- The sliding upper half of a hi-hat stand's column; it carries the cymbals' seat.
- Datum: its lower end. The seat's parts rest on its upper end, 399 mm higher.
- Outside: it is gripped at any height by a clamp ring of 30.18 mm bore, and enters a 30.2 mm socket in the cymbal seat.
- It slides inside a fixed tube of 32 mm bore.
- Inside: a 6 mm rod runs along the axis. Its hexagon coupling, 11.5 mm over the corners, must pass. End pieces at top and foot are made to suit the bore.
- The foot's end piece is held by two 2.5 mm spring pins, 8 mm above the datum, on opposite sides.
- Load: 400 N downward in hard playing.
- Handled with sweaty hands. The whole stand must stay light.
- 400 a year.

Nothing about this part calls for machining along its length, so it is drawn aluminium tube, 30 mm with a 1.5 mm wall, sawn to 399 mm. The only other work is the pair of 2.5 mm holes near the foot.

The load hardly matters to the wall: 400 N on 134 mm² is 3 MPa. What the wall must resist is the clamp's squeeze and knocks, and 1.5 mm is a stock size that does so without much weight. The tube comes to about 145 g; in steel it would be over 400 g.

The 27 mm bore lets the rod's coupling pass with almost 8 mm to spare all round. Outside, 30 mm leaves 1 mm per side in the fixed tube, so the two never rub metal on metal while the foot's end piece keeps them apart. The anodised surface stands sweat and sliding.

The model, in CadQuery:

```python
"""Upper tube."""

import cadquery as cq

SPRING_PIN_D = 2.5
UPPER_D = 30
WALL = 1.5
RAISE = 115
CLAMP_Z = 627
SEAM_W = 1
LOWER_TOP = CLAMP_Z + SEAM_W / 2  # top of the fixed tube, on which the clamp ring sits
OVERLAP = 75
UPPER_Z = LOWER_TOP - RAISE - OVERLAP
PLUG_L = 16
SEAT_Z = 831
SEAT_SOCKET = 7
SPIGOT_FLANGE_T = 1.5
UPPER_TOP = SEAT_Z + SEAT_SOCKET - SPIGOT_FLANGE_T

tube = (
    cq.Workplane("XY")
    .circle(UPPER_D / 2)
    .circle(UPPER_D / 2 - WALL)
    .extrude(UPPER_TOP - UPPER_Z)
)
pin_hole = (
    cq.Workplane("YZ", origin=(0, 0, PLUG_L / 2))
    .circle(SPRING_PIN_D / 2)
    .extrude(UPPER_D, both=True)
)

result = tube.cut(pin_hole)
```
